This plate ties together the two side plates of an underwater cleaning robot at the front and carries what is mounted there. Heights are from the floor, widths from the middle, depths from the plate's outer face.
- The side plates' inner faces are 100 mm out on each side. Each has two M5 screws, 9 mm ahead of the outer face, at heights 78 and 95.
- A cross member that meets the pool wall stands on two M6 bolts, 82 out at height 95. Each may push back with 100 N.
- A zinc bar needs two M4 screws, 56 out at height 96, and metal contact.
- A reed switch needs two M3 screws at height 135, 10 and 26 to the right.
- A housing begins 15 mm behind the outer face.
- A square bar slides sideways across the front, 3 to 15 mm ahead of the outer face, at heights 106 to 118. It reaches out past both side plates.
- Chlorinated water; 150 a year.

Everything here bolts to one flat face or to the side plates, so a single bent sheet does the job: 316 stainless, 2 mm thick, laser cut with two bends. Nothing is welded, and bare metal gives the zinc its contact.

The flanges turn forward, because the side screws lie 9 mm ahead of the face. They reach 18 mm forward, which puts the screws in their middle, and run from 70 to 104 mm high round both holes, which leaves 2 mm below the sliding bar. Forward flanges also leave the space behind the plate to the housing.

Above them the web goes on up to 141 mm to carry the switch, and steps in to 94 mm a side.

A bolt's 100 N acts 18 mm from the side plate. If the 34 mm high flange root took the whole moment, it would see 1,800 / 22.7 = 79 MPa, well below the yield of 316.

The model, in CadQuery:

```python
"""Front plate."""

import math
import cadquery as cq

SIDES = (-1, 1)  # left, right
CLEAR = {3: 3.4, 4: 4.5, 5: 5.5, 6: 6.6, 10: 10.2}  # clearance holes
SIDE_X = 100
SHEET_T = 2
END_FLANGE = 18
END_LOW = 70
END_FLANGE_TOP = 104
FRONT_TOP, SHELF_HALF = 139, 94
END_SCREW_OUT, END_SCREW_Z = 9, (78, 95)
ANODE_SCREW_X = 56
ANODE_Z = 96
REED_HOLES = 16
REED_OFF = 11
BUMPER_BOLT_X = 82
BUMPER_BOLT_Z = 95
RETURN_REED_X = 18
RETURN_REED_Z = 124


def polar(r, angle, centre=(0, 0)):
    return (centre[0] + r * math.cos(math.radians(angle)), centre[1] + r * math.sin(math.radians(angle)))


RETURN_REED_SCREWS = [(RETURN_REED_X + e * REED_HOLES / 2, RETURN_REED_Z + REED_OFF) for e in SIDES]

web = SIDE_X - 2 * SHEET_T
half, top = SHELF_HALF, FRONT_TOP + 2
right = [(web, END_LOW), (web, END_FLANGE_TOP), (half, END_FLANGE_TOP), (half, top)]

plate = (
    cq.Workplane("XZ")
    .polyline(right + [(-x, z) for x, z in right[::-1]])
    .close()
    .pushPoints([(s * BUMPER_BOLT_X, BUMPER_BOLT_Z) for s in SIDES])
    .circle(CLEAR[6] / 2)
    .pushPoints(RETURN_REED_SCREWS)
    .circle(CLEAR[3] / 2)
    .pushPoints([(s * ANODE_SCREW_X, ANODE_Z) for s in SIDES])
    .circle(CLEAR[4] / 2)
    .extrude(-SHEET_T)
    .edges("|Y")
    .edges(">Z")
    .fillet(4)
)

# A flange bent from the sheet's edge, with an inner radius of SHEET_T
bend = (web, -SHEET_T)
flange = (
    cq.Workplane("XY", origin=(0, 0, END_LOW))
    .moveTo(web, SHEET_T)
    .threePointArc(polar(2 * SHEET_T, 45, bend), (SIDE_X, -SHEET_T))
    .lineTo(SIDE_X, -END_FLANGE)
    .lineTo(SIDE_X - SHEET_T, -END_FLANGE)
    .lineTo(SIDE_X - SHEET_T, -SHEET_T)
    .threePointArc(polar(SHEET_T, 45, bend), (web, 0))
    .close()
    .extrude(END_FLANGE_TOP - END_LOW)
)

end_screws = (
    cq.Workplane("YZ")
    .pushPoints([(-END_SCREW_OUT, z) for z in END_SCREW_Z])
    .circle(CLEAR[5] / 2)
    .extrude(SIDE_X + 1, both=True)
)

result = plate.union(flange).union(flange.mirror("YZ")).cut(end_screws)
```
